Inside a cabinet door, a frame must press the window pane onto its gasket, cover the wiring and carry the door's magnetic seal. Origin: window centre; x right seen from the front, depths from the door's front face.

- The door is a folded pan, inside x ±193.6 and y -319.8 to 353.8. The frame's back face lies at 19.2 mm.
- Pane cushion: a strip 12.5 mm wide, outside 321 × 563 mm, on the front.
- Seal: 370 × 582 mm outside, 14 mm wide, on the back; it pulls with 63 N.
- M4 screws come through the door at (±168, ±289), M3 screws through its sides at y ±96, 12 mm deep.
- Keep clear, at the edges: hinge leaves 33 mm high, right, y -182.5 and 239.5; cable elbow, right, y 145; switch, left, y 308, both 8 mm.
- Keep clear, inside the door behind the hinges: two welded bars 12.7 mm square, x 178.6 to 191.3, 1.2 to 13.9 mm deep, y -318.2 to -153.2 and 187.2 to 352.2.

It meets dry nitrogen. The pane must be replaceable. 300 a year.

The frame is a second pan that nests in the door with its flanges forward. At 386.6 × 673 mm it has 0.3 mm of play to the door on each side. But at full length its top and bottom flanges would pass the ends of the hinge bars with only 0.09 mm, less than folding can hold, and the frame could jam. So both flanges end 14 mm sooner on the hinge side, at x 176.5, which clears the bars by 2 mm. The cut runs 1 mm past the bend, so the sheet folds without tearing. Its 12.7 mm flanges keep the narrow frame straight between screws, where the cushion pushes it back.

The opening is 296 × 538 mm, exactly the cushion's inside, so the full 12.5 mm strip has support. On the back, the flat face carries the whole seal.

Four 7.1 mm holes take clinched M4 standoffs. They stop the frame at a fixed distance from the door's face, so the cushion's squeeze doesn't depend on the fitter's hand. Four 4.2 mm holes in the side flanges take clinched M3 nuts. These tie the long sides to the door, and all screws come out again for a new pane.

Notches 4 mm deep clear the fittings: 43 mm high at the hinges, 16 mm at the cable and the switch.

It is 1.21 mm 304, laser cut and folded, bare and safe in dry nitrogen.

The part in CadQuery (millimetres):

```python
"""Lower liner: the frame, drawn from behind.

The origin is the window's centre on the frame's back face. x points left as seen from the front,
and the flanges point to -z, toward the door's front.
"""

import cadquery as cq

T, BEND_R = 1.21, 1.6  # 18 gauge sheet and its inside bend radius
FOLD = T + BEND_R
TUBE = 25.4
PITCH = 420
DOOR_GAP = 2.5
DOOR_TOP = 355
DOOR_BOTTOMS = (-321, -303)
DOOR_W = PITCH - TUBE - 2 * DOOR_GAP
WINDOW = (344, 586, 36)  # outside of the gasket: width, height, corner radius; SIGHT_IN is an inset from it
SIGHT_IN = 24
SPACER_D, SPACER_L, LINER_D, LINER_IN = 7.1, 18, 12.7, T + 0.3  # liner
LINER_Z = -T - SPACER_L
DOOR_SCREWS = [(x, y) for x in (-168, 168) for y in (289, -289)]
TIE_NUT_D = 4.2
TIE_Y = 12
TIE_ZS = (-96, 96)
HINGE_ZS = (-208, 214)
LEAF_Z = 9
LEAF_H = 33
LEAD_Z = 145
REED_Z = 308
LINER_NOTCH = (8, 16)
BAR_NOTCH = (2 * (FOLD + 14), 2 * (FOLD + 1))  # centred on a corner: ends the flange 14 sooner, clear of the hinge bar, and passes the bend by 1


def rounded_bar(length, width, depth, radius):
    """A bar along x below z = 0, with its two long top edges rounded."""
    return cq.Workplane("XY").rect(length, width).extrude(-depth).edges("|X and >Z").fillet(radius)


def channel(length, width, depth):
    inside = rounded_bar(length, width - 2 * T, depth, BEND_R).translate((0, 0, -T))
    return rounded_bar(length, width, depth, FOLD).cut(inside)


def pan(w, h, depth):
    """Four flanges."""
    sides = channel(h - 2 * FOLD, w, depth).rotate((0, 0, 0), (0, 0, 1), 90)
    return channel(w - 2 * FOLD, h, depth).union(sides)


def window(inset, depth):
    w, h, r = WINDOW
    return (
        cq.Workplane("XY")
        .rect(w - 2 * inset, h - 2 * inset)
        .extrude(-depth)
        .edges("|Z")
        .fillet(r - inset)
    )


def tie_holes(width, depth, d):
    return (
        cq.Workplane("YZ")
        .pushPoints([(y, -depth) for y in TIE_ZS])
        .circle(d / 2)
        .extrude(width, both=True)
    )


bottom = DOOR_BOTTOMS[0]

w = DOOR_W - 2 * LINER_IN
blank = pan(w, DOOR_TOP - bottom - 2 * LINER_IN, LINER_D)

screw_holes = cq.Workplane("XY").pushPoints(DOOR_SCREWS).circle(SPACER_D / 2).extrude(-LINER_D)
notches = (
    cq.Workplane("XY")
    .pushPoints([(-w / 2, LEAD_Z), (w / 2, REED_Z)])
    .rect(*LINER_NOTCH)
    .extrude(-LINER_D)
)
hinge_notches = (
    cq.Workplane("XY")
    .pushPoints([(-w / 2, z + LEAF_Z + LEAF_H / 2) for z in HINGE_ZS])
    .rect(LINER_NOTCH[0], LEAF_H + 10)
    .extrude(-LINER_D)
)

bar_notches = (
    cq.Workplane("XY")
    .pushPoints([(-w / 2, y) for y in (bottom + LINER_IN, DOOR_TOP - LINER_IN)])
    .rect(*BAR_NOTCH)
    .extrude(-LINER_D)
)

inner = (
    blank.translate((0, (DOOR_TOP + bottom) / 2, 0))
    .cut(window(SIGHT_IN, LINER_D))
    .cut(screw_holes)
    .cut(notches)
    .cut(hinge_notches)
    .cut(bar_notches)
    .cut(tie_holes(w, -LINER_Z - TIE_Y, TIE_NUT_D))
)

result = inner
```
